This screw holds a light plastic position drum on the end of a valve drive's shaft, and is the highest point of the product.

Take the drum's top as zero. The drum has a 6.4 mm hole through a web 1.5 mm thick, and the shaft's end lies directly under the web. The steel shaft has an M6 thread, 14 mm deep. Coloured flags on the drum reach inward to 13.5 mm from the axis and must stay free to slide out upward.

The only load is the clamping of the drum. Fitters remove the screw with an ordinary screwdriver whenever they mount a switch box. It lives sheltered outdoors at 0 to 50 °C. One per valve, 6,000 a year.

Clamping a light drum needs little force, so a moulded PA6 screw does the job and can't rust. A threaded sleeve in the mould forms the thread and the hollow under the head, then unscrews along the axis while the mould's cross-shaped core keeps the screw from turning. Jaws that draw aside won't do, as the hollow, 2.4 mm deep, would trap them.

The shank is 14 mm long. Less the 1.5 mm web, 12.5 mm enters the shaft, short of the thread's end, so the head always seats first. A core about 2 mm wide runs up the shank to keep its wall near 2 mm and avoid sink marks. A ring-shaped hollow under the head does the same there.

The head is a smooth dome, 20 mm across and 5.5 mm high, and stays 3.5 mm clear of the flags. It has a cross recess 3.5 mm deep for the screwdriver.

The model, in OpenSCAD:

```openscad
// Indicator screw.

$fn = 96;

DOME_SCREW = [20, 5.5, 14];  // head diameter, head height, length
head = DOME_SCREW[0];
high = DOME_SCREW[1];
length = DOME_SCREW[2];

rim = 0.8;  // height of the head's edge
dome_r = (pow(head / 2, 2) + pow(high - rim, 2)) / (2 * (high - rim));
dome_angle = asin(head / 2 / dome_r);
dome_steps = 32;
eps = 0.01;

// The (r, z) outline revolved about z.
module turned(points) {
    rotate_extrude() polygon(points);
}

module screw() {
    // dome from the rim up to the axis
    dome = [
        for (i = [dome_steps : -1 : 0])
            let (a = dome_angle * i / dome_steps)
            [dome_r * sin(a), high - dome_r + dome_r * cos(a)]
    ];
    turned(concat(
        [[0, -1], [1, -1], [1.2, -length], [2.5, -length],
         [3, 0.5 - length], [3, 0], [head / 2, 0]],
        dome
    ));
}

difference() {
    screw();

    // cored from below
    turned([[4.3, -eps], [4.3, 0], [4.5, 2.4], [7.6, 0.9], [7.8, 0], [7.8, -eps]]);

    // cross recess
    for (angle = [0, 90])
        rotate([90, 0, angle])
            linear_extrude(height = 1.4, center = true)
                polygon([
                    [-5, high + eps], [-5, high], [-1.2, high - 3.5],
                    [1.2, high - 3.5], [5, high], [5, high + eps]
                ]);
}
```
